- Conducting cage of an induction motor's rotor. The current induced in it makes the torque: 1.74 Nm at 1,375 rpm, in a field of 1,500 rpm.
- Rotor core: stacked steel sheets, 66.4 mm across and 60 mm long, with a 20 mm bore. It has 18 closed slots, skewed by 15 degrees. Each is pear-shaped, from radius 18.9 to 32.4 mm, 2.3 mm wide at the foot and 5.6 mm near the rim, about 52 mm2 in all.
- All bars must be joined at both ends of the core.
- Room at the ends: the winding begins at radius 35.2 mm, where it leaves the stator's slots, and the shaft has a collar of 11 mm radius.
- Heat in the cage: 250 W x 125 / 1,375 = 23 W.
- It has to run smoothly in both directions. 10,000 a year.

Bars in closed, skewed slots can't be pushed in, so the cage is die cast straight into the core. The metal fills each slot and joins the bars to both end rings without a single weld.

A380 conducts less well than pure aluminium. The deep bars and heavy rings make up for that. Each ring is 7 mm thick and reaches from radius 13 to 32.8 mm, a section of about 135 mm2. With 18 bars and four poles, a ring carries 1 / (2 sin 20°) = 1.46 times a bar's current. It has 2.6 times a bar's section, so the current is less dense there than in the bars.

The outer edge covers the slots' tops at 32.4 mm and stays 2.4 mm inside the winding. The inner edge clears the shaft's collar by 2 mm. Both edges are drafted, so the rings leave the die.

After casting, the rotor is balanced.

CAD program (CadQuery, mm):

```python
"""Rotor cage. Cast into the core."""

import math
import cadquery as cq

CORE_LONG = 60
BARS = 18
BAR = (20, 1.15, 29.6, 2.8)
SKEW = 15
END_RING = (13, 32.8, 7)


def turned(*profile):
    """A closed (r, z) profile revolved about z."""
    return cq.Workplane("XZ").polyline(profile).close().revolve(360, (0, 0), (0, 1))


def bars():
    """The skewed bars of the cage."""
    near, small, far, large = BAR
    # the flank meets the large circle a little before its widest point
    flank = 2 * math.atan2(large - small, far - near)
    x, y = far - large * math.sin(flank), large * math.cos(flank)
    bar = (
        cq.Workplane("XY")
        .moveTo(near, small)
        .threePointArc((near - small, 0), (near, -small))
        .lineTo(x, -y)
        .threePointArc((far + large, 0), (x, y))
        .close()
        .twistExtrude(CORE_LONG, SKEW)
    )
    return [bar.val().rotate(cq.Vector(0, 0, 0), cq.Vector(0, 0, 1), 360 * k / BARS) for k in range(BARS)]


def end_rings():
    inner, outer, long = END_RING
    return [turned((inner, z), (outer, z), (outer - 0.4, z + way * long), (inner + 0.6, z + way * long)) for z, way in ((0, -1), (CORE_LONG, 1))]


lower, upper = end_rings()
cage = lower.union(upper).union(cq.Workplane("XY").newObject(bars()))

result = cage
```
